This outdoor beam ties two trolley-wheel cups to a tug's drawbar, 120 a year, and one cup alone may pull it rearward with 2,800 N, 262 mm out. From the middle of its rear face, each cup bolts on with M10 studs 228 and 280 mm out, 34 mm above and below; a 60 × 80 mm drawbar, a tube shut at its front end that needs a vent, is welded centrally in front, and a castor bracket 128 mm wide behind, from 18 mm below to 39 mm above; upright guard rollers, 78 mm across and 108 mm high on 110 mm sleeves with M10 bolts, stand 47 mm forward and 328 mm out; a 44 mm high strap reel hangs in front on M8 screws 134 and 190 mm to the near side, its nose, 14 mm wide and 44 mm high, passing to the rear at 100 mm; and a cable bracket 50 mm wide is welded on top, 130 mm to the far side. Tyres can come within 46 mm of the roller axes, and hands reach the edges.

Cups behind, reel and drawbar in front, rollers at the ends: a channel open to the front serves them all. It is laser-cut from 6 mm S235 and folded once top and bottom.

The roller sleeves set the height. They need 110 mm between the flanges, so the channel is 122 mm high. The flanges are 66 mm deep and run on as ears to 347 mm each side, so each roller bolt is held at both ends. The ears stop 19 mm ahead of the bolts, 20 mm behind the rollers' front, so a roller always meets a tyre first.

With the whole pull on one cup, the moment beside the drawbar is 2,800 × 0.232 = 650 N·m. The section modulus is about 13 cm³, which gives 50 MPa.

The web has 12 mm stud holes, an 8 mm hole in the middle that vents the drawbar, and an 18 × 50 mm window for the reel's nose, with 2 mm or more to spare all round. Roller holes are drilled in line through both flanges after folding. Exposed flange edges are broken by 0.3 mm.

The part in FreeCAD (millimetres):

```python
"""Crossbar. A channel, open to the tug; its flanges run on as ears for the guard rollers. Its back is x = 0."""

import math

import FreeCAD as App
import Part
from FreeCAD import Vector

CLEAR = {3: 3.4, 4: 4.5, 5: 5.5, 6: 6.6, 8: 9, 10: 11, 12: 13.5}  # clearance holes, ISO 273
EDGE_BREAK = 0.3  # cut edges that a hand meets, on pieces too long for the tumbler, are brushed by hand before coating
BAR_X, BAR_Z, BAR_H, BAR_DEEP, BAR_T, BAR_HALF = -322, 146, 122, 66, 6, 298
VENT_D = 8
STRAP_Y = -100
STRAP_R = 62
REEL_Y = STRAP_Y - STRAP_R
REEL_WINDOW = (18, 50)
REEL_HOLES = 56
ROLLER_X = -275
ROLLER_Y = 328
CRADLE_BOLTS = [(y, BAR_Z + s * 34) for y in (228, 280) for s in (-1, 1)]
STUD_HOLE = 12


def outline(points):
    """A polygon; a third number rounds its corner."""
    corners = [Vector(p[0], p[1], 0) for p in points]
    edges, ends = [], []
    for i, p in enumerate(points):
        corner = corners[i]
        if len(p) > 2:
            r = p[2]
            u = (corners[i - 1] - corner).normalize()
            v = (corners[(i + 1) % len(corners)] - corner).normalize()
            half = u.getAngle(v) / 2
            start = corner + u * (r / math.tan(half))
            end = corner + v * (r / math.tan(half))
            middle = corner + (u + v).normalize() * (r / math.sin(half) - r)
            ends.append((start, end, Part.Arc(start, middle, end).toShape()))
        else:
            ends.append((corner, corner, None))
    for i, (start, end, arc) in enumerate(ends):
        if arc:
            edges.append(arc)
        edges.append(Part.makeLine(end, ends[(i + 1) % len(ends)][0]))
    return Part.Face(Part.Wire(edges))


def channel(width, height, t, r):
    """A folded U, its back on the sketch's x axis; r is the inside radius."""
    a, b = width / 2, width / 2 - t
    return outline([(-a, height), (-a, 0, r + t), (a, 0, r + t), (a, height), (b, height), (b, t, r), (-b, t, r), (-b, height)])


REEL_SCREWS = [(REEL_Y + s * REEL_HOLES / 2, 0) for s in (-1, 1)]
brushed = True

roller, back = ROLLER_X - BAR_X, 2 * BAR_T
ear = BAR_DEEP - roller
half_length = ROLLER_Y + ear

profile = channel(BAR_H, BAR_DEEP, BAR_T, BAR_T)
profile.Placement = App.Placement(
    Vector(0, -half_length, 0),
    App.Rotation(Vector(0, 0, 1), Vector(1, 0, 0), Vector(0, 1, 0)),
)
part = profile.extrude(Vector(0, 2 * half_length, 0))

plan = [(0, BAR_HALF), (back + 2, BAR_HALF), (roller - ear, half_length, ear - 2), (BAR_DEEP, half_length, ear - 2)]
blank = outline([(p[0], -p[1], *p[2:]) for p in plan] + plan[::-1])
blank.translate(Vector(0, 0, -BAR_H))
part = part.common(blank.extrude(Vector(0, 0, 2 * BAR_H)))

holes = [Part.makeCylinder(CLEAR[10] / 2, 2 * BAR_H, Vector(roller, y, -BAR_H)) for y in (-ROLLER_Y, ROLLER_Y)]
across = [(STUD_HOLE, s * y, z - BAR_Z) for y, z in CRADLE_BOLTS for s in (-1, 1)]
across += [(VENT_D, 0, 0)]
across += [(CLEAR[8], y, z) for y, z in REEL_SCREWS]
holes += [Part.makeCylinder(d / 2, BAR_T, Vector(0, y, z), Vector(1, 0, 0)) for d, y, z in across]

window = Part.makeBox(BAR_T, *REEL_WINDOW, Vector(0, STRAP_Y - REEL_WINDOW[0] / 2, -REEL_WINDOW[1] / 2))
window = window.makeFillet(3, [e for e in window.Edges if e.BoundBox.XLength > BAR_T / 2])
part = part.cut(holes + [window]).removeSplitter()

if brushed:  # both sides of the flanges, and on round the ends
    level = [f for f in part.Faces if isinstance(f.Surface, Part.Plane) and abs(f.Surface.Axis.z) > 0.999]
    flanges = sorted(level, key=lambda f: f.Area)[-4:]
    part = part.makeChamfer(EDGE_BREAK, [e for f in flanges for e in f.OuterWire.Edges if e.CenterOfMass.x > back + 0.5])

result = part
Part.show(result)
```
